Under the foot of a robot arm we need a closing plate that also carries the controller and takes the heat of braking. Take the foot's centre as datum, with X toward the connectors.

The foot has a recess 4.5 mm deep: 86 mm across, plus a part 55 mm wide that runs out to x = 44. Where the two meet, the foot's corners are rounded to a radius of 3 mm. In its ledge are four M2.5 threads on a 79 mm circle, at 70°, 150°, 210° and 290°. The foot stands on a flat pedestal, so nothing may stick out below.

On top stand four M3 standoffs with 4 mm studs, on a 58 mm circle at 65°, 135°, 225° and 295°. A flat resistor, 32 × 28 × 1 mm, lies at (4, -2) with M2.5 × 4 screws in a 26 × 22 mm pattern. It gives off 330 W for up to a second. Yearly need: 400.

The plate is a heat sink first, so it is aluminium and thick: 4 mm of 5052-H32. It weighs about 63 g and stores about 55 J/K, so a second of braking warms it by 330 / 55 = 6 K on average.

The same 4 mm gives the M3 standoffs a full thread for their studs. The resistor's screws, 4 mm long through a 1 mm resistor, reach 3 mm into the plate and do not come out below. No nuts or inserts are needed.

The outline follows the recess with 0.3 mm of play all round. In a 4.5 mm recess, the plate lies 0.5 mm clear of the pedestal. Its four fixing holes are countersunk from below, so the heads stay inside the plate.

Laser cutting gives the outline without a tool. Drilling, tapping and countersinking follow; nothing is bent.

CAD program (OpenSCAD, mm):

```openscad
// Bottom cover. Z = 0 is its underside, which lies 0.5 above the underside of the foot.

$fn = 96;
eps = 0.01;

CLEARANCE = 2.9;  // for M2.5
SUNK_HEAD = 5.6;  // for M2.5
PANEL_X = 44;
PANEL_WIDTH = 66;
PANEL_FRAME = 5.5;
COVER_D = 86;
COVER_THICK = 4;
COVER_SCREWS = [79, [70, 150, 210, 290]];  // circle, angles
RESISTOR_AT = [4, -2];
RESISTOR_SCREWS = [2.5, 26, 22];  // thread, spacing in x and y
STACK_POSTS = [58, 3, [65, 135, 225, 295]];  // circle, thread, angles

WINDOW_WIDTH = PANEL_WIDTH - 2 * PANEL_FRAME;
COVER_PLAY = 0.3;
COVER_FILLET = 3;

module spots(circle, angles) {
    for (angle = angles)
        translate([circle / 2 * cos(angle), circle / 2 * sin(angle), 0])
            children();
}

module resistor_spots() {
    for (i = [-1, 1], j = [-1, 1])
        translate([RESISTOR_AT[0] + i * RESISTOR_SCREWS[1] / 2,
                   RESISTOR_AT[1] + j * RESISTOR_SCREWS[2] / 2, 0])
            children();
}

module through(d) {
    translate([0, 0, -1])
        cylinder(d = d, h = COVER_THICK + 2);
}

// A clearance hole with a 90 degree countersink at the underside.
module sunk_hole(d, sink) {
    rotate_extrude()
        polygon([
            [0, -eps],
            [sink / 2, -eps],
            [sink / 2, 0],
            [d / 2, (sink - d) / 2],
            [d / 2, COVER_THICK + 1],
            [0, COVER_THICK + 1]
        ]);
}

module cover_outline(play = 0) {
    // Only the inner corners, where the panel's tongue meets the disc, are rounded.
    offset(r = -COVER_FILLET)
        offset(delta = COVER_FILLET)
            union() {
                circle(r = COVER_D / 2 - play, $fn = 192);
                translate([0, -(WINDOW_WIDTH / 2 - play)])
                    square([PANEL_X - play, WINDOW_WIDTH - 2 * play]);
            }
}

module cover_holes() {
    spots(COVER_SCREWS[0], COVER_SCREWS[1])
        sunk_hole(CLEARANCE, SUNK_HEAD + 0.1);
    spots(STACK_POSTS[0], STACK_POSTS[2])
        through(STACK_POSTS[1]);
    resistor_spots()
        through(RESISTOR_SCREWS[0]);
}

difference() {
    linear_extrude(height = COVER_THICK)
        cover_outline(COVER_PLAY);
    cover_holes();
}
```
